- Stores three suction tools in a wall niche, where a robot's gripper lifts them out and returns them unaided.
- Datum: niche wall, tool seat level, first tool; mm.
- Tools: 38.5 out from the wall, at 0, 90 and 180 along it. A 46 body rests on the seat; two channels in it, 19 wide with floors 34 apart, face along the wall and clear the wells' lips. Below is a neck 8 high, 28 across for its top 3 and then tapering to 18, with flats 22 apart facing along the wall, then a 14 collar 6 high and a 12 stem.
- A tool is lifted 15, then moves straight outward. It must hang within about 1° of square.
- Hose wells: 31.5 out, at −45, 45 and 135; 43 body, 46 lip. Each has an M3 hold-down screw 20 nearer the wall and 19 back along it.
- Wall threads: M4, 64.5 above the seat, at −45, 45 and 135.
- Niche: −85 to 228 along, 68 deep.
- Misplaced tool: 50 N down. 200 a year.

The gripper can only lift and pull, so each seat must locate a tool without a latch. The neck drops into a 28.5 mm hole with flats cut 22.45 mm apart. Powder coat leaves 0.25 to 0.33 mm of play, which over flats about 17 mm long allows 0.8 to 1.1° of turn.

After a 15 mm lift, neck and collar are above the sheet and only the 12 mm stem is in it. It leaves through a 16 mm slot, which widens toward the front edge to guide the tool back in.

One bend in 2 mm DC01 makes shelf and back, 300 mm long, so all the seats come from one laser program and stay in line. The shelf is 64.5 mm deep and stays inside the niche.

A misplaced tool can push at the front edge, 64.5 mm out. Carried by 90 mm of shelf, 50 N there gives 50 × 64.5 / (90 × 2² / 6) = 54 MPa at the bend. The shelf is weakest across the holes of wells and seats, 35 mm in from that edge. Between two seats 90 − 43.5 − 22.45 = 24.05 mm is left: 50 × 35 / (24.05 × 2² / 6) = 109 MPa. Before the first seat it is 80 − 43.5 − 11.225 = 25.3 mm and 104 MPa; beyond the last, 40 − 11.225 = 28.8 mm and 91 MPa. DC01 yields at 140 MPa or more. A shelf 5 mm shorter at the first end and 10 mm shorter at the last would have 129 and 140 MPa there, and the last strip nothing to spare. The niche leaves 5 mm free at the first end and 8 mm at the last.

Holes of 43.5 mm let the wells hang by their lips. Their M3 screws have threads in the sheet. The rack is powder-coated. At 0.06 to 0.1 mm a face, the coat takes 0.12 to 0.2 mm of the play between the flats. Cut 22.3 mm apart, they would keep only 0.1 to 0.18 mm, and a tool might bind; hence the 22.45 mm. The M3 threads are plugged for coating, which would otherwise fill them.

The part in FreeCAD (millimetres):

```python
"""Rack for the picks, which are the suction tools. Drawn in the robot's coordinates: the niche wall is at x = -166.5, with -X out of it;
the seat level is z = 682; the first tool is at y = -120, with the others toward +Y."""

import math

import FreeCAD as App
import Part
from FreeCAD import Vector

CLEAR = {2: 2.4, 2.5: 2.9, 3: 3.4, 4: 4.5, 5: 5.5, 6: 6.6, 8: 9}
DECK_T = 6
DECK_Z = 760
DECK_UNDER = DECK_Z - DECK_T
SKIN_T = 1.5
PROFILE = 30
FRAME_AT = (150, 205)
ARM_PLATE_T = 15
NICHE_X = -FRAME_AT[0] - PROFILE / 2
PICKS_Y, PICK_X, RACK_Z, RACK_T, PICK_NECK = (-120, -30, 60), -205, 682, 2, 28
NECK_FLATS, NECK_PLAY = 22, 0.45  # two flats clock a pick in the rack to within about a degree, once powder coat has taken 0.12 to 0.2 of the play
RACK_SLOT, RACK_MOUTH = 16, 34  # a pick's stem leaves sideways once its neck is lifted out

X, Z = Vector(1, 0, 0), Vector(0, 0, 1)


def outline(corners):
    """A face through corners (u, v), or (u, v, radius) where one is rounded."""
    points = [Vector(c[0], c[1], 0) for c in corners]
    edges, ends = [], []
    for k, c in enumerate(corners):
        p = points[k]
        if len(c) > 2 and c[2]:
            r = c[2]
            a = (points[k - 1] - p).normalize()
            b = (points[(k + 1) % len(points)] - p).normalize()
            half = a.getAngle(b) / 2
            start, end = p + a * (r / math.tan(half)), p + b * (r / math.tan(half))
            middle = p + (a + b).normalize() * (r / math.sin(half) - r)
            edges.append(Part.Arc(start, middle, end).toShape())
            ends.append((start, end))
        else:
            ends.append((p, p))
    for k in range(len(ends)):
        edges.append(Part.LineSegment(ends[k - 1][1], ends[k][0]).toShape())
    return Part.Face(Part.Wire(Part.sortEdges(edges)[0]))


def mirrored(half):
    """The corners of one half, followed by their images in the v axis."""
    return [*half, *[(-c[0], *c[1:]) for c in half[::-1]]]


NICHE_SCREWS = [(y, DECK_UNDER - ARM_PLATE_T / 2) for y in (-165, -75, 15)]
WELL_X = -198
WELL_OFF = 45
WELL_SOCKET = (43, 12)
WELL_EAR = (20, -19)
WELLS = [(WELL_X, y - WELL_OFF) for y in PICKS_Y]
WELL_SCREWS = [(x + WELL_EAR[0], y + WELL_EAR[1]) for x, y in WELLS]

back, edge = NICHE_X - SKIN_T, PICK_X - 26
under = RACK_Z - RACK_T

width = NECK_FLATS + NECK_PLAY
neck = Part.makeCylinder(PICK_NECK / 2 + 0.25, RACK_T)
neck = neck.common(Part.makeBox(width, 2 * PICK_NECK, RACK_T, Vector(-width / 2, -PICK_NECK, 0)))
slot = outline(mirrored([(RACK_SLOT / 2, 0), (RACK_SLOT / 2, PICK_NECK / 2 + 2, 4), (RACK_MOUTH / 2, PICK_X - edge + 1)]))
seat = neck.fuse(slot.extrude(Z * RACK_T)).removeSplitter()

# The shelf runs on far enough at both ends to carry a misplaced pick beside the holes.
section = outline([
    (back, DECK_UNDER),
    (back - RACK_T, DECK_UNDER),
    (back - RACK_T, RACK_Z, RACK_T),
    (edge, RACK_Z),
    (edge, under),
    (back, under, 2 * RACK_T),
])
section = section.rotated(Vector(0, 0, 0), X, 90).translated(Vector(0, PICKS_Y[2] + 40, 0))
part = section.extrude(Vector(0, -(PICKS_Y[2] - PICKS_Y[0] + WELL_OFF + 75), 0))

cuts = [seat.rotated(Vector(0, 0, 0), Z, 90).translated(Vector(PICK_X, y, under)) for y in PICKS_Y]
cuts += [Part.makeCylinder((WELL_SOCKET[0] + 0.5) / 2, RACK_T, Vector(x, y, under)) for x, y in WELLS]
cuts += [Part.makeCylinder(3 / 2, RACK_T, Vector(x, y, under)) for x, y in WELL_SCREWS]  # M3 threads, plugged for coating
cuts += [Part.makeCylinder(CLEAR[4] / 2, RACK_T, Vector(back - RACK_T, y, z), X) for y, z in NICHE_SCREWS]

result = part.cut(cuts).removeSplitter()
Part.show(result)
```
